- Body of a desk-top manta ray that beats its wings. It shows an open mouth, curled head fins, dorsal fin and slim tail, carries both wings and houses the drive.
- Datum: centreline, y aft, z up from the desk; mm.
- Wing hinges: axes start at (±29, -1.5, 20), run aft 42 and close in by 10°. Pins 2.5; each wing fills 12.15 to 29.85 of the length with a 6 mm barrel.
- Drive frame: seats at z 20, with 2 mm dowels at (±16.4, 25) and 1.7 mm screws at (±15.4, 30.1).
- Crank journals, 3 mm: parallel to the hinges, 16.8 inboard, 5.5 lower, 8.4 to 11.9 aft of the hinge's start. They enter from below and push sideways with up to 50 N.
- Rods cross the flanks 13.5 and 18 aft of that start, at z 8.5 to 16.5.
- Cover: meets at z 14; 1.7 mm screws in 3.8 mm spigots, 0.8 high, at (±14, -4.5) and (±14.7, 40).
- Dry rooms; 50 a year.

Mouth, curled fins and a hollow back in one piece would need a mould with slides, too dear for 50 a year. Powder-printed PA12 needs neither mould nor supports.

The flanks are 1.6 mm thick. Each hinge gets two end knuckles with 1.75 mm of nylon round the pin. The front one is blind, so its face stays clean, and is drilled through the rear one so that both line up.

A 3 mm bulkhead carries the journals in two forks. Their slots are 3.25 mm wide and open downward with a flared mouth, so the drive slides in from below while the sides take the thrust. Pads inside give the drive frame its seats, dowel holes and screw pilots. A notch in each flank's lower edge, 7.9 mm long, makes room for both rods.

The tail is 3.4 mm wide and tapers from 2.8 to 2 mm thick. It is the weak spot: 1 N at its end gives about 30 MPa at the root.

CAD program (FreeCAD, mm):

```python
"""Body. The upright is the drive frame, which hangs by two ears from pads in the body."""

import math
import FreeCAD as App
import Part
from FreeCAD import Vector

SPLAY = 10  # both hinges of a wing open toward the nose
ROOT_X, ROOT_Y, ROOT_Z = 29, -1.5, 20
ROOT = dict(barrel=6, length=42, end=12, gap=3.4, web=3)
ROOT.update(pin=2.5, pin_length=35.5, stub=1.5)
KNUCKLE_PLAY = 0.3  # between knuckles
RUN = 0.2  # a bore is this much wider than its pin where it runs
UNDERSIZE = 0.02  # a hole prints small: it is drawn this much under the drill or reamer that finishes it
PRINT_PLAY = 0.5  # where one printed piece sits in another
LEAD_IN = 0.3
SEAM = 14
WALL = 1.6


def flank(y, z, inset=0):
    """A corner on the flat side of the body that faces the wing's root."""
    a = math.radians(SPLAY)
    return (ROOT_X - (ROOT["gap"] + inset) / math.cos(a) - (y - ROOT_Y) * math.tan(a), y, z)


BROW = [(0, -21, 28), (4.5, -21, 27.5), (8.5, -21.5, 26.5)]
MOUTH_ROWS = [
    [(0, -6, 26), (3, -6, 26), (6, -6, 25.5), (8.5, -6.5, 24.5), (9.5, -6.5, 23.5), (10, -6.5, 22.5), (10, -6.5, 22), (9, -6.5, 21), (7, -6, 20.5), (3.5, -5.5, 20), (0, -5.5, 20)],
    [(0, -15, 28), (4, -15, 27.5), (8.5, -15, 26.5), (12.5, -16, 25), (13.5, -16, 23.5), (13.5, -16, 22), (13, -16, 21), (12, -16, 19.5), (8.5, -15.5, 18), (4, -15, 17.5), (0, -14.5, 17)],
    [*BROW, (14.5, -23.5, 25.5), (15, -23, 24), (15, -23, 22.5), (15, -22.5, 21), (15, -22, 19.5), (10.5, -20.5, 17), (5, -21, 17), (0, -20.5, 17)],
]
FACE_ROW = [*BROW, (17.5, -22.5, 27.5), (19.5, -22, 24.5), (20.5, -22, 23.5), (20.5, -22, 22), (17, -21, 18.5), (10.5, -19.5, 16), (5, -20, 16), (0, -19.5, 16)]
BACK_ROWS = [
    [(0, -20.5, 30.5), (5, -20, 29.5), (10, -20, 29.5), (19.5, -21, 28.5), (21.5, -18.5, 27), (22, -21, 24.5), (23, -21.5, 23.5), (20.5, -18, 16.5), (14.5, -13, SEAM)],
    [(0, -18.5, 32), (5.5, -18.5, 31.5), (11, -19, 31), (19, -16.5, 29.5), (21.5, -9.5, 27), (23.5, -9, 24), (24.5, -9, 21), (24.5, -6.5, 17.5), (20.5, -9, SEAM)],
    [(0, -13, 32.5), (5.5, -13, 31.5), (11, -13, 31.5), (17.5, -4.5, 29.5), flank(-0.5, 25), flank(-3, 23.5), flank(-7.5, 20.5), flank(-2, 17.5), (22.5, -2, SEAM)],
    [(0, 6, 34.5), (4.5, 5.5, 34), (9, 6, 33), (16.5, 4.5, 30.5), *(flank(9, z) for z in (26.5, 23, 20, 17, SEAM))],
    [(0, 21.5, 33), (4, 21, 32.5), (8, 21.5, 31.5), (14.5, 22, 29), *(flank(22.5, z) for z in (26, 23, 20, 17, SEAM))],
    [(0, 46.5, 25.5), (3, 46.5, 25.5), (5.5, 47, 25), (11, 47, 24), flank(44.5, 24), flank(46.5, 23), flank(47.5, 20), flank(46.5, 17), flank(45, SEAM)],
    [(0, 53.5, 24), (2.5, 54, 23.5), (5.5, 54, 23), (9, 54, 22.5), (11, 54, 22), (12, 54, 20.5), (12.5, 54, 18.5), (12.5, 54, 16.5), (12, 54, SEAM)],
    [(0, 60, 21.5), (1.5, 60, 21.5), (3, 60.5, 21), (4.5, 61, 20.5), (5.5, 61, 19), (6, 61, 18), (6, 61, 17), (6, 60.5, 15.5), (5.5, 59.5, SEAM)],
]
RUMP_ROW = [(x, 64, z) for x, z in [(0, 19), (0.6, 19), (1.2, 18.8), (1.8, 18.5), (2.2, 18), (2.3, 17.5), (2.2, 17), (1.8, 16.5), (1.2, 16.2), (0.6, 16), (0, 16)]]
DORSAL_ROWS = [
    [(0, 47, 24), (2, 52, 22.5), (2, 56, 21.5), (0, 59, 20.5)],
    [(0, 52.5, 25.5), (1, 54, 25.5), (1, 55.5, 25.5), (0, 57, 25.5)],
    [(0, 55.5, 27.5), (0.4, 55.8, 27.5), (0.4, 56.2, 27.5), (0, 56.5, 27.5)],
]
EYE_AT, EYE_LOOKS, EYE_ROWS = (20.5, -18.5, 25.5), (1, -0.3, 0.3), [(1.8, 0), (1.6, 1.6), (0.8, 2.2)]  # radius and height of each ring
TAIL_FROM, TAIL_LENGTH, TAIL_DROOP = (0, 61, 17.8), 74, 6
TAIL_WIDE, TAIL_FACETS = 3.4, 10
TAIL_THICK = (2.8, 2)  # at root and end
FIN_ROWS = [((17.5, -20, 23), 3.5, 4), ((16.4, -23.5, 21.2), 2, 2.8), ((15.6, -24.6, 18.2), 1.7, 2.2), ((14.2, -27, 15.8), 1.6, 2), ((12, -30.4, 14.4), 1.6, 2), ((8.8, -33.6, 14), 1.5, 3.2), ((6.6, -35.8, 13), 1.2, 1.4)]
FIN_FACES = (1, -0.4, 0)
VAULT_ROWS = [
    [(0, -3.5, 31), (9, -3.5, 30), (16.5, -3.5, 27.5), (20, -3.5, 23), (20, -3.5, SEAM - 1), (0, -3.5, SEAM - 1)],
    [(0, 6, 32.5), (9, 6, 31), (16, 6, 28.5), flank(9, 25, WALL), flank(9, SEAM - 1, WALL), (0, 9, SEAM - 1)],
    [(0, 21.5, 31), (8, 21.5, 29.5), (14, 22, 27.5), flank(22.5, 24.5, WALL), flank(22.5, SEAM - 1, WALL), (0, 22.5, SEAM - 1)],
    [(0, 46, 24), (5.5, 46, 23.5), (10.5, 46, 22.5), flank(44.5, 22, WALL), flank(44.5, SEAM - 1, WALL), (0, 44.5, SEAM - 1)],
    [(0, 53, 22), (5, 53, 21.5), (8.5, 53, 21), (10.5, 53, 19.5), (10.5, 53, SEAM - 1), (0, 53, SEAM - 1)],
    [(0, 57.5, 19.5), (2, 57.5, 19.5), (4, 57.5, 19), (5, 57.5, 18), (5, 57.5, SEAM - 1), (0, 57.5, SEAM - 1)],
]
MODULE = 1
TEETH = 17
FACE = 5
EXTRA_SPACING = 0.45
GEAR_Y, CRANK_Z = 25, -5.5  # the gears' backs and their axes, in the wing frame
CRANK_X = (MODULE * TEETH + EXTRA_SPACING) / 2 + (GEAR_Y - FACE / 2) * math.tan(math.radians(SPLAY)) - ROOT_X / math.cos(math.radians(SPLAY))
CAP_THICK = 0.8
CAP_JOURNAL_D = 3
ROD_THICK = 1
ROD_SEAT = 1.6
INNER_ROD_Y, OUTER_ROD_Y = 13.5, 18  # the rods' planes, in the wing frame
CAP_Y = INNER_ROD_Y - ROD_SEAT / 2
ROD_ROOM = 1
PORT_LOW, PORT_HIGH, PORT_DEEP, PORT_R = -12.5, -3, 7, 1  # where the rods leave the flank
BULKHEAD_BACK, BULKHEAD_THICK = CAP_Y - CAP_THICK - PRINT_PLAY, 3
FORK_WIDE, FORK_BELOW, FORK_PLAY, FORK_LEAD = 10, 3.5, 0.25, 1
WASHER_THICK = 0.8
END_PLAY = 0.4
UPRIGHT_FRONT = GEAR_Y + WASHER_THICK + END_PLAY / 2
UPRIGHT_BACK = UPRIGHT_FRONT + 4.5
EAR_X = CRANK_X + 8.9
EAR_Y = 33.5
EAR_THICK = 2.5
DOWEL_D, DOWEL_LONG, DOWEL_IN = 2, 6, 3.5  # two dowels, pushed to the floor of reamed holes in the upright, locate it in the body
DOWEL_Y, DOWEL_ROOM = (UPRIGHT_FRONT + UPRIGHT_BACK) / 2, DOWEL_LONG - DOWEL_IN + 1.5  # its hole in the body has room for the reamer
BAFFLE_THICK = 1.2  # a wall over the upright keeps the leads from the gears
SCREW_LONG = 6
PILOT_D = 1.35
BOSS_D = 6
UNDER_HEAD = 1.5
TIP_ROOM = 0.7
BELLY_SCREWS = [(side * x, y) for x, y in ((14, -4.5), (14.7, 40)) for side in (1, -1)]
SPIGOT_D, SPIGOT_HIGH = 3.8, 0.8


def wing_frame(side):
    """The wing frame in the product; on the left, whose pieces are mirrored, its X points inward."""
    return App.Placement(Vector(side * ROOT_X, ROOT_Y, ROOT_Z), App.Rotation(Vector(0, 0, 1), side * SPLAY))


def spot(side, x, y, z=0):
    """The product's point that lies x outward, y aft and z up in that side's wing frame."""
    return wing_frame(side).multVec(Vector(side * x, y, z))


def forward(side, x, y, z):
    """A place in the wing frame whose Z points along the hinges to the nose."""
    return wing_frame(side) * App.Placement(Vector(side * x, y, z), App.Rotation(Vector(1, 0, 0), 90))


def on_ears(y, z=0):
    """A place on each ear of the upright, square to its crank."""
    return [wing_frame(side) * App.Placement(Vector(side * EAR_X, y, z), App.Rotation()) for side in (1, -1)]


def placed(shape, places):
    """A copy of the shape at each place."""
    return [shape.transformed(place.toMatrix()) for place in places]


def whole(half):
    """A row round both sides, from its right half."""
    return [*half, *((-x, *rest) for x, *rest in half[-2:0:-1])]


def vee(front, back, reach):
    """The plan of a wall across the body, each arm square to its crank; front, back and its outer end are in the wing frame."""
    middle = lambda y: (0, spot(1, 0, y).y - spot(1, 0, y).x * math.tan(math.radians(SPLAY)))
    return whole([middle(front), *(tuple(spot(1, reach, y))[:2] for y in (front, back)), middle(back)])


def faceted(rows):
    """A low-poly loft: triangles from row to row, each quadrilateral parted on its shorter diagonal; the ends are capped."""
    count = len(rows[0])
    rows = [[Vector(*p) for p in row] for row in rows]
    triangles = [(sum(row, Vector()) * (1 / count), row[k - 1], row[k]) for row in (rows[0], rows[-1]) for k in range(count)]
    for near, far in zip(rows, rows[1:]):
        for k in range(count):
            a, b, c, d = near[k - 1], near[k], far[k], far[k - 1]
            shorter = (round((a - c).Length, 6), abs(a.x)) < (round((b - d).Length, 6), abs(b.x))
            triangles += [(a, b, c), (a, c, d)] if shorter else [(a, b, d), (b, c, d)]
    facets = [Part.Face(Part.makePolygon([*t, t[0]])) for t in triangles if (t[1] - t[0]).cross(t[2] - t[0]).Length > 1e-6]
    return Part.Solid(Part.Shell(facets))


def ring(middle, x_dir, z_dir, half_x, half_y, count):
    """Corners evenly round an ellipse."""
    x_dir, z_dir = Vector(*x_dir).normalize(), Vector(*z_dir).normalize()
    y_dir = z_dir.cross(x_dir)
    return [middle + x_dir * (half_x * math.sin(math.tau * k / count)) + y_dir * (half_y * math.cos(math.tau * k / count)) for k in range(count)]


def body_rows():
    closed = [[*row, (row[-1][0] / 3, *row[-1][1:]), (0, *row[-1][1:])] for row in BACK_ROWS]
    return [whole(row) for row in (*MOUTH_ROWS, FACE_ROW, *closed, RUMP_ROW)]


def fin_rows():
    """Six-cornered sections square to the path of the right cephalic fin."""
    path, faces, rows = [Vector(*row[0]) for row in FIN_ROWS], Vector(*FIN_FACES), []
    for k, (_, thick, broad) in enumerate(FIN_ROWS):
        way = (path[min(k + 1, len(path) - 1)] - path[max(k - 1, 0)]).normalize()
        rows.append(ring(path[k], faces - way * way.dot(faces), way, thick / math.sqrt(3), broad / 2, 6))
    return rows


def eye_rows():
    looks = Vector(*EYE_LOOKS).normalize()
    upward = Vector(-looks.z, 0, looks.x)
    return [ring(Vector(*EYE_AT) + looks * high, upward, looks, radius, radius, 6) for radius, high in EYE_ROWS]


def tail_rows():
    droop = math.radians(TAIL_DROOP)
    way = Vector(0, math.cos(droop), -math.sin(droop))
    return [ring(Vector(*TAIL_FROM) + way * along, (1, 0, 0), way, TAIL_WIDE / 2, thick / 2, TAIL_FACETS) for along, thick in zip((0, TAIL_LENGTH), TAIL_THICK)]


def knuckle_spans(hinge):
    """From and to along the hinge: the front, middle and rear knuckle."""
    first, second, play = hinge["end"], hinge["length"] - hinge["end"], KNUCKLE_PLAY / 2
    return (0, first - play), (first + play, second - play), (second + play, hinge["length"])


def knuckle_bore(hinge, which):
    return hinge["pin"] + (RUN if which == 1 else 0)


def as_printed(diameter):
    """The radius of a hole before it is drilled or reamed to that diameter."""
    return (diameter - UNDERSIZE) / 2


def bore_floor(hinge):
    """Where along the hinge the front knuckle's blind bore ends."""
    return hinge["length"] + hinge["stub"] - hinge["pin_length"] - TIP_ROOM


def countersunk(radius, sink_radius, depth):
    """A hole up from the origin, with a 90 degree countersink."""
    return Part.makeCylinder(radius, depth).fuse(Part.makeCone(sink_radius, 0, sink_radius))


def rounded_block(width, height, thick, radius):
    """A block on the XY plane, centred on Z, with its upright edges rounded."""
    block = Part.makeBox(width, height, thick, Vector(-width / 2, -height / 2, 0))
    return block.makeFillet(radius, [e for e in block.Edges if e.BoundBox.ZLength > thick / 2])


def knuckle(hinge, which, toward):
    """The front (0), middle (1) or rear (2) knuckle along Y, on a web to the leaf on that side. The front one is blind and drilled in line with the rear one, which takes the pin's knurl."""
    start, end = knuckle_spans(hinge)[which]
    bore = knuckle_bore(hinge, which)
    bottom = bore_floor(hinge) if which == 0 else start
    reach = hinge["gap"] + 0.5
    barrel = Part.makeCylinder(hinge["barrel"] / 2, end - start, Vector(0, start, 0), Vector(0, 1, 0))
    web = Part.makeBox(reach, end - start, hinge["web"], Vector(min(0, toward * reach), start, -hinge["web"] / 2))
    hole = countersunk(as_printed(bore), bore / 2 + hinge["pin"] / 10, end - bottom)
    into = App.Placement(Vector(0, end, 0), App.Rotation(Vector(1, 0, 0), 90))
    return barrel.fuse(web).removeSplitter().cut(hole.transformed(into.toMatrix()))


def rod_port(side):
    """The window in the flank that both rods pass through."""
    port = rounded_block(PORT_HIGH - PORT_LOW, OUTER_ROD_Y - INNER_ROD_Y + ROD_THICK + 2 * ROD_ROOM + END_PLAY, PORT_DEEP, PORT_R)
    middle = Vector(-side * ROOT["gap"], (INNER_ROD_Y + OUTER_ROD_Y) / 2, (PORT_LOW + PORT_HIGH) / 2)
    inward = App.Placement(middle, App.Rotation(Vector(0, 1, 0), -side * 90))
    return port.transformed((wing_frame(side) * inward).toMatrix())


def on_crank(side, y):
    return forward(side, CRANK_X, y, CRANK_Z)


body = faceted(body_rows())
body = body.fuse(faceted([whole(row) for row in DORSAL_ROWS]))
for pair in (faceted(fin_rows()), faceted(eye_rows())):
    body = body.fuse(pair)
    body = body.fuse(pair.mirror(Vector(0, 0, 0), Vector(1, 0, 0)))
body = body.fuse(faceted(tail_rows()))

# the room inside, less the screw bosses, the upright's pads, the bulkhead and the baffle
room = faceted([whole(row) for row in VAULT_ROWS])
for x, y in BELLY_SCREWS:
    room = room.cut(Part.makeCylinder(BOSS_D / 2, 4 * ROOT_Z, Vector(x, y, -2 * ROOT_Z)))
pad = Part.makeBox(BOSS_D, EAR_Y + BOSS_D / 2 - UPRIGHT_FRONT, ROOT_Z, Vector(-BOSS_D / 2, 0, 0))
for tool in placed(pad, on_ears(UPRIGHT_FRONT)):
    room = room.cut(tool)
for front, thick, low in ((BULKHEAD_BACK - BULKHEAD_THICK, BULKHEAD_THICK, SEAM + RUN), (UPRIGHT_FRONT, BAFFLE_THICK, ROOT_Z + PRINT_PLAY)):
    plan = [Vector(x, y, low) for x, y in vee(front, front + thick, 0)]
    room = room.cut(Part.Face(Part.makePolygon([*plan, plan[0]])).extrude(Vector(0, 0, ROOT_Z)))
body = body.cut(room)

forks = [on_crank(side, BULKHEAD_BACK) for side in (1, -1)]
for fork in placed(rounded_block(FORK_WIDE, 2 * FORK_BELOW, BULKHEAD_THICK, FORK_LEAD), forks):
    body = body.fuse(fork)

# the journal's slot, with its flared mouth
half = (CAP_JOURNAL_D + FORK_PLAY) / 2
right = [(half + FORK_LEAD, -FORK_BELOW), (half, 2 * FORK_LEAD - FORK_BELOW), (half, FORK_PLAY)]
corners = [Vector(-x, y, 0) for x, y in reversed(right)] + [Vector(x, y, 0) for x, y in right]
top = Part.Arc(corners[-1], Vector(0, FORK_PLAY + half, 0), corners[0]).toShape()
slot = Part.Face(Part.Wire([*Part.makePolygon(corners).Edges, top])).extrude(Vector(0, 0, BULKHEAD_THICK))
holes = placed(slot, forks)

holes += placed(countersunk(as_printed(DOWEL_D), DOWEL_D / 2 + LEAD_IN, DOWEL_ROOM), on_ears(DOWEL_Y))
holes += placed(Part.makeCylinder(as_printed(PILOT_D), SCREW_LONG - EAR_THICK + TIP_ROOM), on_ears(EAR_Y))
for x, y in BELLY_SCREWS:
    pilot = Part.makeCylinder(as_printed(PILOT_D), SCREW_LONG - UNDER_HEAD + TIP_ROOM, Vector(x, y, SEAM))
    holes.append(pilot.fuse(Part.makeCylinder((SPIGOT_D + PRINT_PLAY) / 2, SPIGOT_HIGH + RUN, Vector(x, y, SEAM))))
for hole in holes:
    body = body.cut(hole)

for side in (1, -1):
    body = body.cut(rod_port(side))
    for which in (0, 2):
        body = body.fuse(knuckle(ROOT, which, -side).transformed(wing_frame(side).toMatrix()))

result = body.removeSplitter()
Part.show(result)
```
